We need a coupling between a motor and the auger below it. It carries 0.5 N m both ways and passes 450 N of upward thrust into a bearing.

Zero is the underside of that bearing's inner ring, positive toward the motor. The ring has a 10 mm bore and is 5 mm wide.
- **Motor shaft:** 5 mm, ends at -5. Two flats at right angles, 2 mm from the axis, cover its last 5 mm.
- **Auger:** its 7 mm shoulder bears at -11.5. Above that stands a hexagon 4.9 mm across flats and 6 mm long.
- **Housing:** 16 mm bore, closed at -12. A 3 mm hole in its side at -8.5 admits a 2 mm key, which must release the auger while all else stays assembled.

It runs at 300 rpm, where cleaning water may enter. Quantity: 300 a year.

Both shafts enter one sleeve, turned from stainless 303 because it resists water and cuts freely. A 10 mm seat, 5 mm long, takes the bearing. Below it a 12 mm collar, 11.5 mm long, carries the thrust to the ring and clears the housing by 2 mm all round.

Two M4 set screws, 3.2 mm down and at right angles, press on the motor's flats. At 2 mm from the axis, 0.5 N m is 250 N along the flats, shared by the two. The collar gives them 3.5 mm of thread.

The auger's socket is a 5 mm hexagon, 6.3 mm deep. It is broached from a 5.1 mm round pilot, so the broach cuts only the corners. A third M4 screw at 8.5 mm lines up with the housing's hole and holds the auger against suck-back.

The mouth is countersunk to 6 mm, which leaves a 10 mm² ring against the auger's shoulder: 450 / 10 = 45 MPa.

The part in OpenSCAD (millimetres):

```openscad
// Drive shaft. A sleeve that takes the motor's shaft from above and the auger's hexagon from below. z = 0 leads the auger's thrust into the bearing.

$fn = 96;
eps = 0.01;

EDGE = 0.3;  // broken edges
MOTOR_SHAFT_D = 5;
BEARING_W = 5;
THRUST_BORE = 10;
COLLAR_D = 12;
COLLAR_H = 11.5;
SET_SCREW_D = 4;
SET_SCREW_DOWN = 3.2;  // below the collar's top
AUGER_SCREW_DOWN = 8.5;
HEX_AF = 5;
HEX_BLANK_D = 6;
SOCKET_L = 6.3;
SOCKET_PILOT_D = 5.1;
SET_SCREWS = [[0, SET_SCREW_DOWN], [90, SET_SCREW_DOWN], [180, AUGER_SCREW_DOWN]];  // angle, depth

// The turned sleeve, with its stepped bore and broken edges.
module sleeve() {
    pilot_end = -COLLAR_H + SOCKET_L + EDGE;
    rotate_extrude()
        polygon([
            [MOTOR_SHAFT_D / 2, BEARING_W - EDGE],
            [MOTOR_SHAFT_D / 2 + EDGE, BEARING_W],
            [THRUST_BORE / 2 - EDGE, BEARING_W],
            [THRUST_BORE / 2, BEARING_W - EDGE],
            [THRUST_BORE / 2, 0],
            [COLLAR_D / 2, 0],
            [COLLAR_D / 2, -COLLAR_H + EDGE],
            [COLLAR_D / 2 - EDGE, -COLLAR_H],
            [HEX_BLANK_D / 2, -COLLAR_H],
            [SOCKET_PILOT_D / 2, -COLLAR_H + (HEX_BLANK_D - SOCKET_PILOT_D) / 2],
            [SOCKET_PILOT_D / 2, pilot_end],
            [MOTOR_SHAFT_D / 2, pilot_end]
        ]);
}

module hex_socket() {
    translate([0, 0, -COLLAR_H - eps])
        rotate([0, 0, 30])
            cylinder(h = SOCKET_L + eps, d = HEX_AF / cos(30), $fn = 6);
}

// A screw hole that runs outward from the auger's axis.
// Half a facet of turn keeps its lowest corner off the socket's end.
module set_screw(angle, down) {
    translate([0, 0, -down])
        rotate([0, 90, angle])
            rotate([0, 0, 180 / $fn])
                cylinder(h = COLLAR_D, d = SET_SCREW_D);
}

difference() {
    sleeve();
    hex_socket();
    for (s = SET_SCREWS)
        set_screw(s[0], s[1]);
}
```
